This is the outer part of a toy robot's fixed, hollow leg; a flat cover closes the inner side. Datum: leg's centre on top of the foot, x outwards, y to the back, z up.

- **Cover:** 0.2 mm sheet at x −3.75 to −3.55, 16.8 mm deep, with an edge notch 3.3 mm long front and back at z 39. Its lips lap your front and rear walls.
- **Foot:** slots of 4.9 × 0.5 mm at x 3.65, y ±5.3. The sole is 0.2 mm thick; its upper face is 4.2 mm below the datum, with 3.3 × 0.5 mm slots under the same places.
- **Body:** underside at z 42.3; two sheets, 0.7 mm together, with 3.3 × 0.5 mm slots at x 0, y ±8.4. The lower sheet, of 0.2 mm, has two more at x 3.65, y ±5.3; the upper one ends beside them, at x 3.4.
- **Inside:** a steel strip swings within y ±6.75 at x −0.5.

One leg may carry the toy's whole 0.74 N. Two per robot, 4,000 a year.

The leg is a U of 0.2 mm DC01, laser-cut and folded twice, with its open side towards the cover. It is 17 mm deep outside, so the swinging strip has at least 1.5 mm to the front and rear walls. The load is too small to need thicker sheet.

All fixings are part of the blank:

- Two tongues, 4.6 mm wide, go through the foot and stand on the sole 4.2 mm below. Each narrows to a 3 mm tab that is folded under the sole, so the foot is trapped between leg and sole.
- Four tabs at the top hold both sheets of the body. One each on front and rear goes through both; two on the outer wall go through the lower sheet and past the upper one's edge. So they resist rocking in both directions.
- Two tabs at z 39 fold over the cover, above its lips.

The shape is the same front to back, so one part turned half round serves the other leg.

The model, in build123d:

```python
"""Leg channel."""

from math import radians, tan
from build123d import *

TIN = 0.2
BEND_R = 0.6  # inside, at the corners of a larger shell; this leg's two folds have half of it
FOLD_R = TIN / 2  # inside, at tabs and lips
TAB_W, TAB_L, TAB_CORNER = 3, 2, 0.7
FOOT_H = 6.5
SOLE_TOP = 2.3
LEG_W = 7.5
LEG_D = 17
LEG_TAB_Y, ANKLE_W = 5.3, 4.6
LEG_CLASP_Z = 39
TORSO_Z = 49
LEG_H = TORSO_Z - TIN - FOOT_H
PLATE_T = 0.5
X, Y, Z = Vector(1, 0, 0), Vector(0, 1, 0), Vector(0, 0, 1)
SIDES = (1, -1)


def polar(r, angle):
    return Vector(r, 0).rotate(Axis.Z, angle)


def band(edges, t):
    """The section of a strip t thick, about a middle line of straights and arcs."""
    sides = [[[e @ u + (e % u).cross(Z) * off for u in (0, 0.5, 1)] for e in edges] for off in (t / 2, -t / 2)]
    with BuildSketch(mode=Mode.PRIVATE) as section:
        with BuildLine():
            for side in sides:
                for edge, (a, middle, b) in zip(edges, side):
                    Line(a, b) if edge.geom_type == GeomType.LINE else ThreePointArc(a, middle, b)
            Line(sides[0][0][0], sides[1][0][0])
            Line(sides[0][-1][-1], sides[1][-1][-1])
        make_face()
    return section.face()


def strip(plane, path, width, t=TIN, r=FOLD_R, corner=0, opened=0):
    """Bent sheet whose middle follows path on plane, to inside radius r. Its last corners may be opened out, and its tip rounded."""
    points, r = [Vector(p) for p in path], r + t / 2
    for _ in range(opened):
        a, b, c = points[-3:]
        turn = radians(abs((b - a).get_angle(c - b)))
        points[-2:] = [b + (b - a).normalized() * ((c - b).length - r * (2 * tan(turn / 2) - turn))]
    edges, here = [], points[0]
    for a, b, c in zip(points, points[1:], points[2:]):
        come, go = (b - a).normalized(), (c - b).normalized()
        back = r * tan(radians(abs(come.get_angle(go))) / 2)
        if (b - come * back - here).length > 1e-6:
            edges.append(Edge.make_line(here, b - come * back))
        here = b + go * back
        edges.append(Edge.make_tangent_arc(b - come * back, come, here))
    edges.append(Edge.make_line(here, points[-1]))
    with BuildPart(mode=Mode.PRIVATE) as sheet:
        extrude(plane * band(edges, t), width / 2, both=True)
        if corner:
            tip = sheet.faces().sort_by(lambda f: (f.center() - plane.from_local_coords(points[-1])).length)[0]
            fillet(tip.edges().sort_by(SortBy.LENGTH)[:2], corner)
    return sheet.part


def across(origin, x, y):
    return Plane(origin=origin, x_dir=x, z_dir=x.cross(y))


def tab(root, out, over, bent, through=TIN, t=TIN, angle=90):
    """A tab that leaves an edge at root, passes through what it holds, and is folded over it."""
    knee = Vector(through + t / 2, 0)
    return strip(across(root, out, over), [(0, 0), knee, knee + polar(TAB_L, angle)], TAB_W, t, t / 2, TAB_CORNER, opened=not bent)


def ankle(x, y, over, bent):
    """A tongue that goes through the foot, stands on the sole, and ends in a tab under it."""
    drop = FOOT_H - SOLE_TOP
    return [openings([((x, y), (TIN, ANKLE_W))], -drop, 0), tab((x, y, -drop), -Z, over, bent, angle=80)]


def hip_tab(x, y, over, bent):
    """A tab that goes through the body's lower sheet, then through the upper one or past its edge, and is folded onto it."""
    return tab((x, y, LEG_H), Z, over, bent, TIN + PLATE_T)


def openings(places, low, high):
    """Rectangular blocks along z, each ((x, y), (width, depth)); here they form the tongues."""
    with BuildPart(mode=Mode.PRIVATE) as punches:
        with BuildSketch(Plane.XY.offset(low)):
            for at, size in places:
                with Locations(at):
                    Rectangle(*size)
        extrude(amount=high - low)
    return punches.part


bent = True

outer, inner, wall = (LEG_W - TIN) / 2, TIN - LEG_W / 2, (LEG_D - TIN) / 2
with BuildPart() as channel:
    add(strip(Plane.XY.offset(LEG_H / 2), [(inner, -wall), (outer, -wall), (outer, wall), (inner, wall)], LEG_H, r=BEND_R / 2))
    for side in SIDES:
        add(hip_tab(outer, side * LEG_TAB_Y, -X, bent))
        add(hip_tab(0, side * wall, -Y * side, bent))
        add(tab((inner, side * wall, LEG_CLASP_Z), -X, -Y * side, bent))
        add(ankle(outer, side * LEG_TAB_Y, -X, bent))

result = channel.part
```
